Closes the electronics of a 76 mm joint motor and takes heat from them. Depths in mm from the rear face; y is up.
1. Body: meets the cover at depth 3.5. Its pocket is 73.6 across, with four lugs reaching in to radius 31.3, 31 to 51 degrees from level, and a flat wall from y -34.4 out to y -35.7.
2. Lug threads: M2 on a 71 circle, 35.5 degrees; M4 on a 69 circle, 45 degrees, for frame screws that come through the cover.
3. Turning shaft: 22 across, ends at depth 1.2; its 20 bore stays open.
4. Transistor row: 29.1 x 3.3 at y 25, tops at depth 2.7, under a soft pad 1.5 thick.
5. Other board parts, but for the switch, reach depth 1.5.
6. Address switch, 5.4 x 4.1 at y -24.3, its sliders up to depth 0.8, and a light at y 32: both usable from behind.
7. Setup socket: 10.2 wide, at the flat.
8. 1,000 a year.

Heat and frame screws both go through this part, so it is aluminium 6061-T6. It is turned from bar with its centring lip; pocket, flat, windows and holes are milled, and it is anodised.

- Over the lugs it keeps its full 3.5 mm, so the M4 screws clamp solid metal. Most of the plate is 1.2 mm, which clears the board parts by 0.3 mm; the switch stands 0.4 mm into its window.
- Over the transistors a boss stands at depth 1.5. It leaves 1.2 mm for the pad and squeezes it by a fifth.
- The lip is 73.5 mm across and 0.8 mm high, in three arcs. The gaps between them fit the lugs and set the angle.
- A recess leaves 0.4 mm behind the shaft's end.
- The switch window is 7 × 5 mm, the light's hole is stepped 4 to 3 mm, and the socket port is 12 mm wide.
- M2 heads sink in 4.1 mm counterbores, which leave a 0.45 mm wall and cut the rim's chamfer.

CAD program (build123d, mm):

```python
"""Rear cover. z = 0 is the rear face; the cover lies below it."""

import math
from build123d import *

BODY_D = 76
BORE_D = 20
COVER_T = 3.5
FLAT_Y = -35.7  # the flat that the sockets look out of
EDGE = 0.5  # chamfer of the rear face's rim
SEAM = 0.15  # chamfer on each side of a seam
LEAD_IN = 0.3
BODY_R, BORE_R = BODY_D / 2, BORE_D / 2
MOUNT_PCD, MOUNT_ANGLE = 69, 45
MOUNT_HOLE_D, MOUNT_CHAMFER = 4.5, 0.4
SCREW_PCD, SCREW_ANGLE = 71, 35.5
SCREW_HOLE_D, SCREW_BORE_D, SCREW_BORE_DEPTH, SCREW_BORE_CHAMFER = 2.4, 4.1, 2.1, 0.15
LED_Y = 32
WINDOW_HEAD_D = 4
WINDOW_HEAD_H = 0.8
WINDOW_STEM_D = 3
SWITCH_Y = -24.3
SWITCH_WINDOW, SWITCH_WINDOW_R, SWITCH_WINDOW_CHAMFER = (7, 5), 0.8, 0.2
POCKET_R = 36.8
POCKET_FLAT_Y = -34.4
POCKET_FILLET = 2.2
LUG_R, LUG_ANGLES, LUG_FILLET = 31.3, (31, 51), 1.6
LEDGE_R = 25.5
COVER_PLATE, COVER_BOSS = 1.2, 1.5
COVER_POCKET_R = POCKET_R - 1
PILOT_D, PILOT_H = 2 * POCKET_R - 0.1, 0.8
PILOT_GAPS = ((27.5, 54.5), (125.5, 152.5), (207.5, 332.5))  # for the lugs, which clock the cover, and for the flat
TAIL_RECESS_D, TAIL_RECESS = 23, 0.4
SETUP_PORT_W = 12
LED_BOSS_W = 6
BRIDGE_Y = 25
PAD_SIZE = (30, 4)
PAD_R = 1


def polar(radius, angle):
    return radius * math.cos(math.radians(angle)), radius * math.sin(math.radians(angle))


def four(radius, angle):
    """A point and its mirror images about both centre lines."""
    return [polar(radius, a) for a in (angle, 180 - angle, 180 + angle, -angle)]


MOUNT_PLACES = four(MOUNT_PCD / 2, MOUNT_ANGLE)
SCREW_PLACES = four(SCREW_PCD / 2, SCREW_ANGLE)


def turned(outline):
    """The solid of an outline of (radius, z) points."""
    with BuildPart(mode=Mode.PRIVATE) as solid:
        with BuildSketch(Plane.XZ):
            Polygon(*outline, align=None)
        revolve(axis=Axis.Z)
    return solid.part


def sector(inner, outer, first, last):
    """Part of a ring between two angles."""
    with BuildSketch(mode=Mode.PRIVATE) as part:
        with BuildLine():
            CenterArc((0, 0), inner, first, last - first)
            CenterArc((0, 0), outer, first, last - first)
            Line(polar(inner, first), polar(outer, first))
            Line(polar(inner, last), polar(outer, last))
        make_face()
    return part.sketch


def off_axis(point):
    return math.hypot(point.X, point.Y)


def room(radius, lug_r, flat_y, play=0, corner=POCKET_FILLET):
    """The round room inside the cover, less four lugs and the wall at the flat."""
    more = math.degrees(play / lug_r)
    first, last = LUG_ANGLES[0] - more, LUG_ANGLES[1] + more
    with BuildSketch(mode=Mode.PRIVATE) as outline:
        Circle(radius)
        for a, b in ((first, last), (180 - last, 180 - first), (180 + first, 180 + last), (-last, -first)):
            add(sector(lug_r - play, BODY_R, a, b), mode=Mode.SUBTRACT)
        fillet([v for v in outline.vertices() if abs(off_axis(v) - lug_r + play) < 0.01], LUG_FILLET + play)
        fillet([v for v in outline.vertices() if abs(off_axis(v) - radius) < 0.01 and abs(v.Y) > 1], corner)
        with Locations((0, flat_y + play)):
            Rectangle(BODY_D, BODY_R, align=(Align.CENTER, Align.MAX), mode=Mode.SUBTRACT)
    return outline.sketch


def cover_pocket():
    """The room over the board, less the boss that lies on the thermal pad and holds the LED window."""
    with BuildSketch(mode=Mode.PRIVATE) as pocket:
        add(room(COVER_POCKET_R, LUG_R, POCKET_FLAT_Y))
        with Locations((0, BRIDGE_Y)):
            RectangleRounded(*PAD_SIZE, PAD_R, mode=Mode.SUBTRACT)
            Rectangle(LED_BOSS_W, BODY_R, align=(Align.CENTER, Align.MIN), mode=Mode.SUBTRACT)
        fillet([v for v in pocket.vertices() if abs(abs(v.X) - LED_BOSS_W / 2) < 0.01], POCKET_FILLET)
    return pocket.sketch


pilot, lip = PILOT_D / 2, -COVER_T - PILOT_H
with BuildPart() as cover:
    add(turned([
        (BORE_R + LEAD_IN, 0), (BODY_R - EDGE, 0), (BODY_R, -EDGE), (BODY_R, SEAM - COVER_T), (BODY_R - SEAM, -COVER_T),
        (pilot, -COVER_T), (pilot, lip + LEAD_IN), (pilot - LEAD_IN, lip), (TAIL_RECESS_D / 2, lip),
        (TAIL_RECESS_D / 2, TAIL_RECESS - COVER_PLATE), (BORE_R, TAIL_RECESS - COVER_PLATE), (BORE_R, -LEAD_IN)]))
    with BuildSketch(Plane.XY.offset(-COVER_T)):  # leaves three arcs of the lip that centres it in the base
        for first, last in PILOT_GAPS:
            add(sector(LEDGE_R, BODY_R + 1, first, last))
    extrude(amount=-PILOT_H, mode=Mode.SUBTRACT)
    with BuildSketch(Plane.XY.offset(-COVER_BOSS)):
        add(room(COVER_POCKET_R, LUG_R, POCKET_FLAT_Y))
    extrude(amount=-COVER_T, mode=Mode.SUBTRACT)
    with BuildSketch(Plane.XY.offset(-COVER_PLATE)):
        add(cover_pocket())
        with Locations((0, FLAT_Y)):
            Rectangle(SETUP_PORT_W, 4)
    extrude(amount=-COVER_T, mode=Mode.SUBTRACT)
    with Locations((0, FLAT_Y)):
        Box(BODY_D, 4, COVER_T, align=(Align.CENTER, Align.MAX, Align.MAX), mode=Mode.SUBTRACT)
    chamfer(cover.edges().filter_by(Axis.X).group_by(Axis.Z)[-1], LEAD_IN)
    with Locations(*MOUNT_PLACES):
        CounterSinkHole(MOUNT_HOLE_D / 2, MOUNT_HOLE_D / 2 + MOUNT_CHAMFER, COVER_T, 90)
    with Locations(*SCREW_PLACES):
        CounterBoreHole(SCREW_HOLE_D / 2, SCREW_BORE_D / 2, SCREW_BORE_DEPTH, COVER_T)
        CounterSinkHole(SCREW_BORE_D / 2, SCREW_BORE_D / 2 + SCREW_BORE_CHAMFER, SCREW_BORE_DEPTH, 90)
    with Locations((0, LED_Y)):
        CounterBoreHole(WINDOW_STEM_D / 2, WINDOW_HEAD_D / 2, WINDOW_HEAD_H, COVER_T)
        CounterSinkHole(WINDOW_HEAD_D / 2, WINDOW_HEAD_D / 2 + SCREW_BORE_CHAMFER, WINDOW_HEAD_H, 90)
    with BuildSketch():
        with Locations((0, SWITCH_Y)):
            RectangleRounded(*SWITCH_WINDOW, SWITCH_WINDOW_R)
    extrude(amount=-COVER_T, mode=Mode.SUBTRACT)
    chamfer(cover.edges(Select.LAST).group_by(Axis.Z)[-1], SWITCH_WINDOW_CHAMFER)

result = cover.part
```
